- Holds three AAA cells (up to 10.5 × 44.5 mm) in series in the chest of a toy robot.
- Datum: shoulder axis; x across, y up, z forward.
- Contacts: plates 0.4 mm thick, 8.4 mm wide (single) or 19 mm (pair), on cell axes 10.6 mm apart at z 18.2. Each has side barbs 0.4 mm high, and a pip 0.6 mm high for each cell; a single one also has a tag 2 mm wide that runs out behind, to z 9. A compressed spring needs at least 2.5 mm.
- Housing: opening from y −51.2 to 12.2; front wall's inner face at z 12.7 above and 17 below; side walls' inner faces at x ±12. Screw rings 7.2 mm in diameter stand out from its sides at y 13.4, −20 and −52.6, centred near z 9.
- Gears turn behind z 10. One 1 mm lead must pass them.
- Cover: meets the tray at z 16.5; M2 screw at x 0, y 9, into a nut 4 × 1.6 mm. Two tabs at x ±5.3 hook 1.6 mm under the tray's end, at y −45.8.
- Switch, 8.5 × 3.7 mm, below y −50.3 at z 13.7, with pins 3.2 mm up. A fuse, 5 × 2.4 mm, sits beside them.
- Lower end stands in a well 36.6 mm wide, front wall at z 25.3.
- Drops from 0.75 m. 60,000 a year.

Cells load from the front, while nut, lead and switch go in from behind. An ABS moulding drawn front to back forms both sides without slides. The top wall narrows toward the back, which in front of the upper tongue would lean 0.04 mm against the pull. Across the tongue's 19 mm it is therefore cut back 0.1 mm and leans 0.6° the other way. That keeps it clear of the housing's opening, and leaves it 0.14 mm below the cover at the seam.

Three 10.6 mm troughs sit at the contacts' pitch, with low dividers, because the troughs meet at mid-height and taller ones would end in a feather edge. The end walls stand 48.8 mm apart. Less two plates, a 0.6 mm pip and the longest cell, 2.9 mm remains for the spring.

A toy's battery bay must carry polarity marks, and here the middle cell points the other way. A plus and a minus, 3 mm across, are therefore sunk 0.3 mm into each trough's floor, which leaves 1 mm there: plus at the top for the outer cells, and at the bottom for the middle one.

Each contact slot is 0.5 mm wider than its plate at the foot and widens with the draft, so the barbs, 3.2 mm up, bite about 0.12 mm a side.

The nut presses in from behind against a shoulder at z 13.5. The cover's screw therefore pulls it tighter into its seat.

Tongues 1 mm thick reach 1.6 mm behind the housing's front walls above and below, so closing the housing traps the tray without screws. A groove 1.3 mm deep holds the lead away from the gears. The lower end is hollow for the switch's pins, with two stops that bear on the switch.

The model, in build123d:

```python
"""Battery tray."""

import math
from functools import cache
from build123d import *

DRAFT = 0.6  # degrees, on most faces along the mould's pull; a few short ones are straight
GAP = 0.1  # between mouldings that lie side by side
PLAY = 0.2  # in running fits
GRIP = 0.06  # interference of bores and pockets that are pressed on steel
LEAD_IN = 0.4
HOUSING_HALF = 13.5
HOUSING_WALL = 1.5
CHIN = -18.5
HOUSING_INSIDE = HOUSING_HALF - HOUSING_WALL
SCREWS = [(-9, 13.4), (-8.8, -20), (8.8, -20), (-9.2, -52.6)]
RING_D = 7.2
CHEST_W, CHEST_TOP, CHEST_END, CHEST_CORNER_R = 36, 12, -51, 6
CHEST_FRONT, CHEST_SEAM, CHEST_EDGE_R, CHEST_WALL = 25, 16.5, 5.3, 1.1
TRAY_BACK, TRAY_BELLY_R = 11.6, 4.4
LID_END, LID_END_R = -45.8, 5.4
NICK_Y, NICK_W, NICK_L, NICK_DEEP = -10.3, 1, 2, 0.4
RIM_TOP, RIM_WALL = 18.8, 1
CELL_PITCH, CELL_Z, TROUGH_D, DIVIDER_TOP = 10.6, 18.2, 10.6, 15.6  # troughs for IEC LR03 (AAA), 10.5 at most
BAY_TOP, BAY_END, BAY_WALL, BAY_WALL_TOP = 4.1, -44.7, 1.2, 21.4
BAY_W = 2 * CELL_PITCH + TROUGH_D
MARK_L, MARK_W, MARK_DEEP, MARK_AT = 3, 0.8, 0.3, 16  # polarity marks, so far from the middle of the bay
LID_SCREW_Y = 9
LID_NOTCH_W = 5.2
LID_BOSS_WALL = 1
LID_SCREW_CLEAR = 2.4
LEAD_D, LEAD_GROOVE_X, LEAD_GROOVE_DEEP = 1, CELL_PITCH / 2, 1.3
SWITCH_STOP_XS, SWITCH_STOP_END = (2.9, 4.1), 14.5
NUT_SEAT, POCKET_FLOOR = 13.5, 15.2
TONGUE_L, TONGUE_T, TONGUE_SPAN, TONGUE_GAP = 1.8, 1, 19, 12.4
KEELS, KEEL_L, KEEL_T, KEEL_HIGH = (-14, -34.5), 4, 1, 1.1
CONTACT_T = 0.4
CONTACT_W = 8.4
CONTACT_FOOT = 14.2
CONTACT_LIP, CONTACT_LAP = 1, 0.9
CONTACT_BARB = 0.4
CONTACT_BITE = 0.15
TAG_W = 2
SWITCH_L = 8.5
SWITCH_W = 3.7
SWITCH_H = 3.5
SWITCH_DEPTH, SWITCH_FACE = -13.7, -53.8
NUT_AF, NUT_T = 4, 1.6  # ISO 4032 M2
FAR = 150  # past every piece


def tan(degrees):
    return math.tan(math.radians(degrees))


def outline(corners):
    """A polygon through corners (x, y), or (x, y, radius) where it is rounded."""
    points = [corner[:2] for corner in corners]
    area = sum(a[0] * b[1] - a[1] * b[0] for a, b in zip(points, points[1:] + points[:1]))
    with BuildSketch() as sketch:
        Polygon(*(points if area > 0 else points[::-1]), align=None)
        for x, y, radius in (corner for corner in corners if len(corner) > 2):
            fillet(sketch.vertices().sort_by_distance((x, y, 0))[0], radius)
    return sketch.sketch


def turned(corners, axis=Axis.Z):
    """A body of revolution through corners (radius, along the axis)."""
    with BuildPart() as body:
        with BuildSketch(Plane.XZ if axis == Axis.Z else Plane.XY):
            add(outline(corners))
        revolve(axis=axis)
    return body.part


def drawn(sketch, start, end, angle=DRAFT):
    """The sketch, drawn along Z from start to end, and narrowing by the draft angle."""
    with BuildPart() as body:
        with BuildSketch(Plane.XY.offset(start)):
            add(sketch)
        extrude(amount=end - start)
        if angle:
            draft(body.faces() - body.faces().filter_by(Plane.XY), Plane((0, 0, start), z_dir=(0, 0, end - start)), angle)
    return body.part


def block(xs, ys, zs, angle=DRAFT):
    """A drafted block between two x, two y and two z."""
    return drawn(outline([(xs[0], ys[0]), (xs[1], ys[0]), (xs[1], ys[1]), (xs[0], ys[1])]), *zs, angle)


def post(diameter, start, end, angle=DRAFT):
    """A round post or core pin on the Z axis, of that diameter at its start."""
    tip = diameter / 2 - abs(end - start) * tan(angle)
    return turned([(0, start), (diameter / 2, start), (tip, end), (0, end)])


def across(corners, half):
    """A side view (y, z), drawn straight to both sides."""
    with BuildPart() as body:
        with BuildSketch(Plane.YZ):
            add(outline(corners))
        extrude(amount=half, both=True)
    return body.part


def about(middle, size):
    return middle - size / 2, middle + size / 2


def chest_plan(inset=0):
    with BuildSketch() as plan:
        with Locations((0, (CHEST_TOP + CHEST_END) / 2)):
            RectangleRounded(CHEST_W - 2 * inset, CHEST_TOP - CHEST_END - 2 * inset, CHEST_CORNER_R - inset)
    return plan.sketch


@cache
def chest_form(inset=0):
    """The rounded chest in front of the seam, from which the lid and the tray's end are cut."""
    with BuildPart() as form:
        add(drawn(chest_plan(inset), CHEST_SEAM, CHEST_FRONT - inset))
        fillet(form.faces().sort_by(Axis.Z)[-1].edges(), CHEST_EDGE_R - inset)
    return form.part


def lid_side(gap=0):
    """All that lies on the lid's side of the seam, with a gap at its lower end."""
    end = LID_END + gap
    return across([(end, CHEST_SEAM, LID_END_R), (FAR / 4, CHEST_SEAM), (FAR / 4, CHEST_FRONT + 1), (end - GAP, CHEST_FRONT + 1)], CHEST_W)


def end_room():
    """The hollow in the tray's lower end, which takes the switch's pins, the fuse and the lid's tabs."""
    with BuildPart() as room:
        add(chest_form(CHEST_WALL))
        add(drawn(chest_plan(CHEST_WALL), CHEST_SEAM, TRAY_BACK - 1, -DRAFT))
        add(block(about(0, CHEST_W - 2 * TRAY_BELLY_R), (CHEST_END, LID_END + GAP), (TRAY_BACK - 1, CHEST_FRONT)), mode=Mode.INTERSECT)
    return room.part


CELLS = [(-CELL_PITCH, 1), (0, -1), (CELL_PITCH, 1)]  # x, and the way that its plus points
BRIDGES = [(-CELL_PITCH / 2, BAY_TOP, -1), (CELL_PITCH / 2, BAY_END, 1)]  # x, the wall, and the way that it faces
END_CONTACTS = [(CELL_PITCH, BAY_TOP, -1), (-CELL_PITCH, BAY_END, 1)]


def bay_room():
    """Three troughs for the cells, and at their ends the slots whose sides the contacts' barbs bite."""
    lip, top = CONTACT_T + CONTACT_LIP, BAY_WALL_TOP + 1
    with BuildPart() as room:
        with BuildSketch(Plane.XZ):
            with Locations(*[(x, CELL_Z) for x, _ in CELLS]):
                Circle(TROUGH_D / 2)
            for half, floor in ((CELL_PITCH, DIVIDER_TOP), (BAY_W / 2, CELL_Z)):
                add(outline([(-half, floor), (half, floor), (half + GAP, CHEST_FRONT), (-half - GAP, CHEST_FRONT)]))
        extrude(amount=FAR, both=True)
        add(block(about(0, CHEST_W), (BAY_END + lip, BAY_TOP - lip), (TRAY_BACK, CHEST_FRONT), -DRAFT), mode=Mode.INTERSECT)
        for places, width in ((BRIDGES, CELL_PITCH + CONTACT_W), (END_CONTACTS, CONTACT_W)):
            for x, wall, way in places:
                add(block(about(x, width + 2 * (CONTACT_BARB - CONTACT_BITE)), (wall, wall + way * CONTACT_T), (CONTACT_FOOT, top), -DRAFT))
                add(block(about(x, width - 2 * CONTACT_LAP), (wall, wall + way * (lip + GAP)), (CONTACT_FOOT, top), -DRAFT))
        for x, wall, way in END_CONTACTS:
            add(block(about(x, TAG_W + LEAD_IN), (wall, wall + way * (lip + GAP)), (TRAY_BACK - 1, CONTACT_FOOT), 0))
    return room.part


def polarity_marks():
    """A plus and a minus in each trough's floor, toward the ends where the cell's poles lie."""
    floor, marks = CELL_Z - TROUGH_D / 2, []
    for x, way in CELLS:
        plus, minus = ((BAY_TOP + BAY_END) / 2 + end * MARK_AT for end in (way, -way))
        for y, wide, high in ((plus, MARK_L, MARK_W), (plus, MARK_W, MARK_L), (minus, MARK_L, MARK_W)):
            marks.append(block(about(x, wide), about(y, high), (floor - MARK_DEEP, floor + 1), -DRAFT))
    return marks


def nicks():
    """A nick in each side, behind the seam."""
    xs, zs = (CHEST_W / 2 - NICK_DEEP, CHEST_W / 2 + 1), (CHEST_SEAM, CHEST_SEAM - NICK_L)
    return [block([side * x for x in xs], about(NICK_Y, NICK_W), zs, 3) for side in (1, -1)]


def lead_groove():
    """A groove in the tray's back, which holds the plus lead clear of the gears and the screw bosses."""
    return block(about(LEAD_GROOVE_X, LEAD_D), (LID_END - LEAD_IN, BAY_TOP - CONTACT_T - CONTACT_LIP - PLAY),
                 (TRAY_BACK + LEAD_GROOVE_DEEP, TRAY_BACK - 1), -DRAFT)


@cache
def make_battery_tray():
    lip, rim, belly = CONTACT_T + CONTACT_LIP + PLAY, CHEST_WALL + GAP, CHEST_W / 2 + GAP
    with BuildPart() as tray:
        add(drawn(chest_plan(), CHEST_SEAM, TRAY_BACK))
        with BuildSketch(Plane.XZ):
            add(outline([(-belly, CHEST_FRONT), (-belly, TRAY_BACK, TRAY_BELLY_R), (belly, TRAY_BACK, TRAY_BELLY_R), (belly, CHEST_FRONT)]))
        extrude(amount=FAR, both=True, mode=Mode.INTERSECT)
        with Locations(*[Location((0, y, -depth), (0, turn, 0)) for depth, y in SCREWS if depth < 0 for turn in (90, -90)]):
            add(post(RING_D + PLAY, HOUSING_HALF - GAP, belly, 0), mode=Mode.SUBTRACT)  # clears the housing's screw rings
        add(nicks(), mode=Mode.SUBTRACT)
        add(chest_form() - lid_side())
        # The rim that locates the lid, and the bay's end walls
        add(drawn(chest_plan(rim), CHEST_SEAM, RIM_TOP, 0))
        add(drawn(chest_plan(rim + RIM_WALL), CHEST_SEAM, RIM_TOP, 0)
            & block(about(0, FAR), (BAY_TOP, FAR), (0, FAR), 0), mode=Mode.SUBTRACT)
        add(block(about(0, LID_NOTCH_W + 2 * (LID_BOSS_WALL + PLAY)),
                  (BAY_TOP, CHEST_TOP), (CHEST_SEAM, CHEST_FRONT), 0), mode=Mode.SUBTRACT)
        for ys in ((BAY_TOP - lip, BAY_TOP + BAY_WALL), (BAY_END - BAY_WALL, BAY_END + lip)):
            add(block(about(0, BAY_W), ys, (CHEST_SEAM, BAY_WALL_TOP)))
        add(bay_room(), mode=Mode.SUBTRACT)
        add(polarity_marks(), mode=Mode.SUBTRACT)
        # From behind: the lower end is hollow, with a notch and two stops for the switch
        stops = [block([way * x for x in SWITCH_STOP_XS], (SWITCH_FACE + SWITCH_H, BAY_END), (CHEST_FRONT, SWITCH_STOP_END))
                 for way in (1, -1)]
        notch = block(about(0, SWITCH_L + PLAY + GAP), (CHEST_END - 1, CHEST_END + 2 * CHEST_WALL),
                      (TRAY_BACK - 1, SWITCH_W / 2 - SWITCH_DEPTH + GAP))
        add((end_room() + notch).cut(*stops), mode=Mode.SUBTRACT)
        add(lead_groove(), mode=Mode.SUBTRACT)
        # From behind: two pockets and the seat of the lid's nut
        for way in (1, -1):
            add(block((way * NUT_AF, way * (HOUSING_HALF - LEAD_IN)), (BAY_TOP + BAY_WALL, CHEST_TOP - BAY_WALL - LEAD_IN),
                      (TRAY_BACK - 1, POCKET_FLOOR)), mode=Mode.SUBTRACT)
        with Locations((0, LID_SCREW_Y)):
            add(drawn(hexagon(NUT_AF - GRIP), NUT_SEAT, NUT_SEAT - NUT_T, 0), mode=Mode.SUBTRACT)
            add(drawn(hexagon(NUT_AF + PLAY), TRAY_BACK, NUT_SEAT - NUT_T, 3), mode=Mode.SUBTRACT)
            add(post(LID_SCREW_CLEAR, NUT_SEAT, CHEST_SEAM, 0), mode=Mode.SUBTRACT)
        # In front of the upper tongue, the top wall leans with the forward pull
        add(block(about(0, TONGUE_SPAN), (CHEST_TOP - GAP, CHEST_TOP + 1),
                  (TRAY_BACK + TONGUE_T, CHEST_SEAM + GAP), -DRAFT), mode=Mode.SUBTRACT)
        # Tongues behind the housing's front walls, and keels between its sides
        add(block(about(0, TONGUE_SPAN), (CHEST_TOP - LEAD_IN, CHEST_TOP + TONGUE_L), (TRAY_BACK, TRAY_BACK + TONGUE_T), 0))
        under, side = -CHIN - HOUSING_WALL - PLAY, HOUSING_INSIDE - PLAY
        for way in (1, -1):
            add(block((way * TONGUE_GAP / 2, way * TONGUE_SPAN / 2),
                      (CHEST_END - TONGUE_L, CHEST_END + LEAD_IN), (under - TONGUE_T, under), 0))
            for y in KEELS:
                add(block((way * (side - KEEL_T), way * side), about(y, KEEL_L), (TRAY_BACK, TRAY_BACK - KEEL_HIGH), 3))
    return tray.part


def hexagon(across_flats):
    with BuildSketch() as sketch:
        RegularPolygon(across_flats / 2, 6, major_radius=False)
    return sketch.sketch


result = make_battery_tray()
```
